Coils wound on a steel stator must not touch the iron inside its slots. Each of the twelve slots needs a lining.

- The stack is 120 mm long. Teeth are 10 mm wide with parallel flanks from 37.5 to 50.5 mm from the axis, measured along the tooth.
- The slot's bottom runs square to each tooth and meets its neighbour at 150 degrees. In front, the shoes slope in to a mouth 3 mm wide; their tips are 1.2 mm thick, measured outward from the 70 mm bore. The corners beside the teeth have a 0.5 mm radius.
- At both ends an end cap continues the tooth at the same width for 3.5 mm, then steps outward.
- Copper space is precious. A winding needle of 2.2 mm passes through the mouth. Afterwards a film wedge 4.4 mm wide, lying on the lining behind both shoes, shuts it.
- Supply is 560 V DC; the winding runs at 125 °C and trips at 150 °C.
- 4,800 a year.

One piece lines the whole slot, from one shoe's tip round to the other's, so there is no seam where a wire could find iron, and the mouth stays open for the needle.

It is PEN film, laser-cut flat and creased hot over a form. At 0.25 mm it takes little room from the copper. Five bends follow the slot: one behind each shoe, one at the foot of each tooth, and a shallow one in the middle of the bottom. Their outer radius is 0.75 mm, larger than the slot's 0.5 mm, so the film bridges the corners and lies flat on the flanks.

The length is 126 mm. It stands 3 mm out at each end and laps the end cap, 0.5 mm short of its step, so the stack's sharp edge is covered.

PET film would cost less, but it is rated for 130 °C. Steady heat of 125 °C would leave it little margin, and the winding can reach 150 °C before it trips, 20 °C too much. PEN is rated for 155 °C, 5 °C above the trip; its ageing must be tested. It softens near 120 °C, PET near 80 °C, so it is creased hotter. The running winding softens it again, but it melts only near 265 °C, and lies held between the coils and the iron. The wedge lies in the same heat, and its designer is asked for a film rated for 155 °C or more too.

The part in FreeCAD (millimetres):

```python
"""Slot liner."""

import math
import FreeCAD as App
import Part
from FreeCAD import Vector

TEETH = 12
STATOR_BORE = 70
STACK_L = 120
TOOTH_W, SHOE_AT, YOKE_AT = 10, 37.5, 50.5
SLOT_MOUTH, SHOE_TIP = 3, 1.2
LINER_T, LINER_BEND_R = 0.25, 0.5  # PEN film, rated for 155 C: the winding trips at 150 C
LINER_PROUD = 3  # past each end of the stack, lapping the end cap's foot
TOOTH_PITCH = 360 / TEETH
LINER_L = STACK_L + 2 * LINER_PROUD


def polar(r, angle):
    return Vector(r * math.cos(math.radians(angle)), r * math.sin(math.radians(angle)), 0)


def beside_slot(r, offset):
    """The point at radius r that lies this far from the slot's middle, toward the tooth on the x axis."""
    return polar(r, TOOTH_PITCH / 2 - math.degrees(math.asin(offset / r)))


SHOE_CORNER = beside_slot(STATOR_BORE / 2 + SHOE_TIP, SLOT_MOUTH / 2)


def slot_outline():
    """The slot that follows the tooth on the x axis, from its mouth round to its mouth."""
    side = [
        beside_slot(STATOR_BORE / 2 - 2, SLOT_MOUTH / 2),
        SHOE_CORNER,
        Vector(SHOE_AT, TOOTH_W / 2, 0),
        Vector(YOKE_AT, TOOTH_W / 2, 0),
    ]
    bottom = Vector(YOKE_AT, YOKE_AT * math.tan(math.radians(TOOTH_PITCH / 2)), 0)
    turn = App.Rotation(Vector(0, 0, 1), TOOTH_PITCH)
    other = [turn.multVec(Vector(p.x, -p.y, 0)) for p in reversed(side)]
    return [*side, bottom, *other]


LINER_CORNERS = slot_outline()[1:-1]  # right round the slot, from one shoe's tip to the other's


def liner_side(inset):
    """The edges of one side of the film, this far in from the slot's wall, and their two end points."""
    normals = []
    for a, b in zip(LINER_CORNERS, LINER_CORNERS[1:]):
        along = (b - a).normalize()
        normals.append(Vector(-along.y, along.x, 0))  # into the slot

    wall_r = LINER_BEND_R + LINER_T
    r = wall_r - inset
    first = LINER_CORNERS[0] + normals[0] * inset
    last = LINER_CORNERS[-1] + normals[-1] * inset
    edges = []
    start = first
    for corner, n1, n2 in zip(LINER_CORNERS[1:-1], normals, normals[1:]):
        center = corner + (n1 + n2) * (wall_r / (1 + n1.dot(n2)))
        bend_start = center - n1 * r
        bend_middle = center - (n1 + n2).normalize() * r
        bend_end = center - n2 * r
        edges.append(Part.LineSegment(start, bend_start).toShape())
        edges.append(Part.Arc(bend_start, bend_middle, bend_end).toShape())
        start = bend_end
    edges.append(Part.LineSegment(start, last).toShape())
    return edges, first, last


outer, outer_first, outer_last = liner_side(0)
inner, inner_first, inner_last = liner_side(LINER_T)
first_end = Part.LineSegment(inner_first, outer_first).toShape()
last_end = Part.LineSegment(outer_last, inner_last).toShape()
profile = Part.Face(Part.Wire([*outer, last_end, *reversed(inner), first_end]))
profile.translate(Vector(0, 0, -LINER_L / 2))
liner = profile.extrude(Vector(0, 0, LINER_L))

result = liner
Part.show(result)
```
